A long drive shaft in a robot's arm runs in a ball bearing, which must not creep out of its seat. There is little room in front of it.
- Bearing: 40 × 68 × 15 mm, flush with the machined face of its boss. Only the outer ring may be touched; its seal begins inside 61 mm.
- Boss: 100 mm across, with four M6 threads, 13 deep, on an 82 mm circle.
- A belt pulley, 78.6 mm across, turns 8.5 mm from the boss's face.
- Axial load: about 50 N, the weight of shaft and pulley when the arm points up.
- Dry room, 800 a year.

With 50 N to hold, room matters more than strength. The pulley's rim reaches over the screws, so plate and screw heads must share 8.5 mm. A flat ring 3 mm thick with button heads of 3.3 mm stands 6.3 mm high and leaves 2.2 mm. Ordinary M6 cap heads would need 9 mm and touch.

The opening is 62 mm, so the ring covers the outer 3 mm of the bearing all round and stays off the seal. The outside is 98 mm, just within the boss. Four 6.6 mm holes match the threads.

The outline is laser-cut from S235 sheet in one step, with no bends and no machining. The ring is tumbled so that no burr lifts it off the bearing, then zinc plated.

The model, in CadQuery:

```python
"""Bearing retainer."""

import cadquery as cq

CLEARANCE = {3: 3.4, 5: 5.5, 6: 6.6, 8: 9, 10: 11, 12: 13.5, 16: 17.5}
RETAINER_T, RETAINER_CIRCLE = 3, 82
OUTER_BEARING = (40, 68, 15)

result = (
    cq.Workplane("XY")
    .circle(RETAINER_CIRCLE / 2 + 8)
    .circle(OUTER_BEARING[1] / 2 - 3)
    .extrude(RETAINER_T)
    .faces(">Z")
    .workplane(origin=(0, 0, RETAINER_T))
    .polarArray(RETAINER_CIRCLE / 2, 45, 360, 4)
    .hole(CLEARANCE[6])
)
```
